- Gives grip between a flat aluminium gripper jaw and a cardboard carton.
- Datum: the jaw's lower end; the jaw is 240 mm wide with rounded lower corners of 10 mm.
- Carton: 250 × 250 × 600 mm, 20 kg. Lying, it fills the lowest 250 mm of the jaw. Standing, it passes the whole jaw up to about 480 mm.
- The jaws close with 660 N, one pad on each side.
- Weight and a steady swing at full speed together pull about 448 N along the pads, so they need a friction of at least 0.34.
- With bare jaws 340 mm apart, at least 60 mm must be left beside the carton.
- The pad must come off for replacement. 1,600 a year.

Bare aluminium slips on cardboard. Natural rubber grips it well above the 0.34 that is needed, though the value on dusty cartons is to be tested.

Pressure is no concern. On a lying carton 660 N spreads over 232 × 248 mm, about 0.01 MPa, so neither rubber nor carton is marked.

The pad is 383 mm high. It covers all but the lowest 2 mm of a lying carton's height and holds a standing one over 383 mm of its 600, which keeps it from tipping. It stays 2 mm above the jaw's end and 4 mm inside its edges, where neighbouring cartons would peel it off. Corners of 8 mm follow those of the jaw.

At 5 mm thick, two pads leave a gap of 330 mm, 80 mm more than the carton.

The plain shape is die cut from strip and bonded on. A worn pad is scraped off and replaced.

CAD program (CadQuery, mm):

```python
"""Jaw pad. x runs across the jaw and y upward; y = 0 is the face of the robot's tool flange, 770 above the jaw's lower end."""

import cadquery as cq

JAW_HALF = 120
JAW_TIP, PAD_TOP, PAD = -770, -385, 5

width = 2 * (JAW_HALF - 4)
bottom = JAW_TIP + 2

result = (
    cq.Workplane("XY")
    .box(width, PAD_TOP - bottom, PAD, centered=(True, False, False))
    .translate((0, bottom, 0))
    .edges("|Z")
    .fillet(8)
)
```
